This piece frames the battery bay on top of a firefighting drone and gives the lid something to seal on. Heights are from the body's top face, positions from the bay's centre.

- Body: opening 712 mm square with R34 corners, in a flat face 742 mm square. Holes of 4.5 mm at (±363.5, 0), (0, ±363.5) and (±352, ±352).
- Lid: ceiling 45 mm up. Its raised part is 704 × 669 mm inside at 5 mm up, and leans in 5°.
- Lid screws: at (±288, ±347), into blind nuts with 8 mm bodies that this piece holds.
- Seal: soft foam strip, 666 × 631 mm outside, 8 mm wide, squeezed from 10 to 7 mm.
- Six packs lift straight out, so keep at least 600 × 560 mm clear.
- Rain runs over the body's top. The only load is the seal's squeeze.
- 40 a year, with no expensive mould.

The job is a large, lightly loaded frame in small numbers, so I vacuum-form it in ABS with a 2 mm wall. One raised tool is enough, and a router cuts the flange and the opening.

The lid's ceiling is 45 mm up and the foam works at 7 mm, so the rim stands 38 mm high. That also keeps rain on the body's top away from the opening. Its walls lean 5°, which releases the tool and keeps about 7 mm to the lid all round.

The top turns inward as a lip about 20 mm wide. The foam lies on its flat part, inside the 6 mm edge radius. The opening is 644 × 609 mm.

The flange is 740 mm square, just inside the flat of the body, and carries the eight 4.5 mm screw holes. Four 8.4 mm holes take the lid's nuts. The screws stand about 350 mm apart, so the flange is also bonded to the body with an unbroken bead of elastic adhesive, which keeps rain from creeping under it. The nuts' holes lie outside the foam, so the nuts are bonded in all round as well.

CAD program (CadQuery, mm):

```python
"""Bay rim."""

import math
import cadquery as cq

CORNERS = [(1, 1), (-1, 1), (-1, -1), (1, -1)]
CLEAR = {3: 3.4, 4: 4.5, 5: 5.5, 6: 6.6}  # clearance holes, ISO 273 medium
GLUE_GAP = 0.4  # on the diameter, round the lid's bonded nuts
ARM_LEVEL = 920
BODY_TOP = 94
NUT_D = 8
COVER_WALL, COVER_DRAFT = 2, 5
RIM_FLANGE, RIM_FLANGE_CORNER = 740, 41
RIM, RIM_CORNER, RIM_EDGE = (690, 655), 14, 6
RIM_GAP, RIM_GAP_CORNER = (644, 609), 8
SKIRT_H = 17
LID_H = 57
LID_SCREWS = [(288 * sx, 347 * sy) for sx, sy in CORNERS]
RIM_SCREW_SIDE, RIM_SCREW_CORNER = 363.5, 352
FOAM_T = 10  # soft EPDM foam for the lid's seal
LID_SQUEEZE = 3
LID_STAND = 3
TOP_Z = ARM_LEVEL + BODY_TOP
LID_Z = TOP_Z + COVER_WALL + LID_STAND + COVER_WALL - SKIRT_H
RIM_H = LID_Z + LID_H - COVER_WALL - FOAM_T + LID_SQUEEZE - TOP_Z


def sin(degrees):
    return math.sin(math.radians(degrees))


def cos(degrees):
    return math.cos(math.radians(degrees))


def tan(degrees):
    return math.tan(math.radians(degrees))


def polar(radius, degrees, across=0):
    return (radius * cos(degrees) - across * sin(degrees), radius * sin(degrees) + across * cos(degrees))


RIM_SCREWS = [*(polar(RIM_SCREW_SIDE, 90 * q) for q in range(4)), *((RIM_SCREW_CORNER * sx, RIM_SCREW_CORNER * sy) for sx, sy in CORNERS)]


def rounded(width, depth, corner):
    """A rectangle with round corners."""
    return cq.Sketch().rect(width, depth).vertices().fillet(corner).reset()


def bore(points, d, z0, z1):
    """Upright round pins from z0 to z1, to cut holes with."""
    return cq.Workplane("XY", origin=(0, 0, z0)).pushPoints(points).circle(d / 2).extrude(z1 - z0)


def stepped_body(inset, base, base_corner, base_h, crown, crown_corner, height, edge, below=0):
    """A drafted base with a drafted crown on it; with inset, the room inside, which is also the forming tool."""
    grow = below * tan(COVER_DRAFT)
    step_z = base_h - inset
    side = base + 2 * (grow - inset)
    lower = (
        cq.Workplane("XY", origin=(0, 0, -below))
        .placeSketch(rounded(side, side, base_corner + grow - inset))
        .extrude(below + step_z, taper=COVER_DRAFT)
        .faces(">Z")
        .edges()
        .fillet(edge - inset)
    )
    width, depth = crown[0] - 2 * inset, crown[1] - 2 * inset
    upper = (
        cq.Workplane("XY", origin=(0, 0, step_z))
        .placeSketch(rounded(width, depth, crown_corner - inset))
        .extrude(height - base_h, taper=COVER_DRAFT)
    )
    foot = cq.selectors.BoxSelector(
        (-width / 2 - 1, -depth / 2 - 1, step_z - 0.1),
        (width / 2 + 1, depth / 2 + 1, step_z + 0.1),
        boundingbox=True,
    )
    return (
        lower.union(upper)
        .faces(">Z")
        .edges()
        .fillet(edge - inset)
        .edges(foot)
        .fillet(1 + inset)
    )


def rim_body(inset):
    return stepped_body(inset, RIM_FLANGE + 30, RIM_FLANGE_CORNER, COVER_WALL, RIM, RIM_CORNER, RIM_H, RIM_EDGE, 10)


outside, room = rim_body(0), rim_body(COVER_WALL)
flange = cq.Workplane("XY").placeSketch(rounded(RIM_FLANGE, RIM_FLANGE, RIM_FLANGE_CORNER)).extrude(RIM_H + 1)
gap = cq.Workplane("XY").placeSketch(rounded(*RIM_GAP, RIM_GAP_CORNER)).extrude(RIM_H + 1)
rim = (
    outside.cut(room)
    .intersect(flange.cut(gap))
    .cut(bore(LID_SCREWS, NUT_D + GLUE_GAP, 0, COVER_WALL + 1))
    .cut(bore(RIM_SCREWS, CLEAR[4], 0, COVER_WALL + 1))
)

result = rim
```
